Design the side arm of a film dancer, a swinging frame that keeps film taut. Two arms, left and right, carry a cross bar and two roller axles between them.

Datum is the pivot, with x along the arm. The pivot bush is 12 mm outside and 4 mm long behind its flange. The bar is held by an M6 screw at x = 80 mm, the axles by M6 screws at 155 and 230 mm. On the right arm, a spring post with an M4 stud sits at x = 50 mm. Its spring pulls hardest at the lowest position, with 34 N, 19 mm outside the arm's mid-plane.

Two fixed screw heads, 13 mm across, limit the 40 degree swing. At the lowest position one is centred at x = -22 mm, 24.5 mm above the arm's centre line. At the highest, the other is at x = +22 mm, also 24.5 mm above.

If the film snatches, each axle pulls each arm towards the upper stop with 35 N. We need 300 a year, for indoor use.

All the joints lie on one line and the axles' loads act in the arm's plane, so a flat plate does the job. It is S235, cut by laser and powder coated, 4 mm thick to match the bush.

The stop heads set the width: 24.5 less their 6.5 mm radius leaves 18 mm each side of the centre line, so 36 mm. The tail runs 32 mm behind the pivot. With 6 mm corners, its edge is straight to 26 mm, past the stop's contact at 22 mm.

Against the upper stop, the bending moment is 35 × (133 + 208) = 11.9 N·m. The 4 × 36 mm section takes that at 14 MPa. At the lowest position the spring puts 34 × 19 = 0.65 N·m across the right arm's plate, which stays under 10 MPa even at the holes.

The bush's seat is drawn at its finished 12 mm. It is cut 0.3 mm smaller and reamed after coating, because it is a press fit. The M6 holes are 6.6 mm. The 4.5 mm hole for the spring post is cut in both arms, so one part serves left and right. A spare one sits at 125 mm.

The part in CadQuery (millimetres):

```python
"""Dancer arm. It lies along x, with its pivot on z."""

import cadquery as cq

WALL = 4  # the plate's thickness
DANCER_W = 36
DANCER_TAIL = 32
DANCER_TIP = 250
DANCER_BAR_AT = 80
DANCER_ROLLERS_AT = (155, 230)
DANCER_SPARE_AT = (50, 125)
CLEARANCE = {3: 3.4, 4: 4.5, 5: 5.5, 6: 6.6, 8: 9, 10: 11}

arm = (
    cq.Workplane("XY")
    .box(DANCER_TIP + DANCER_TAIL, DANCER_W, WALL)
    .edges("|Z")
    .fillet(6)
    .translate(((DANCER_TIP - DANCER_TAIL) / 2, 0, 0))
)
arm = (
    arm.cut(cq.Workplane("XY").circle(6).extrude(WALL, both=True))  # seat of the bush
    .cut(
        cq.Workplane("XY")
        .pushPoints([(s, 0) for s in (DANCER_BAR_AT, *DANCER_ROLLERS_AT)])
        .circle(CLEARANCE[6] / 2)
        .extrude(WALL, both=True)
    )
    .cut(
        cq.Workplane("XY")
        .pushPoints([(s, 0) for s in DANCER_SPARE_AT])
        .circle(CLEARANCE[4] / 2)
        .extrude(WALL, both=True)
    )
)

result = arm
```
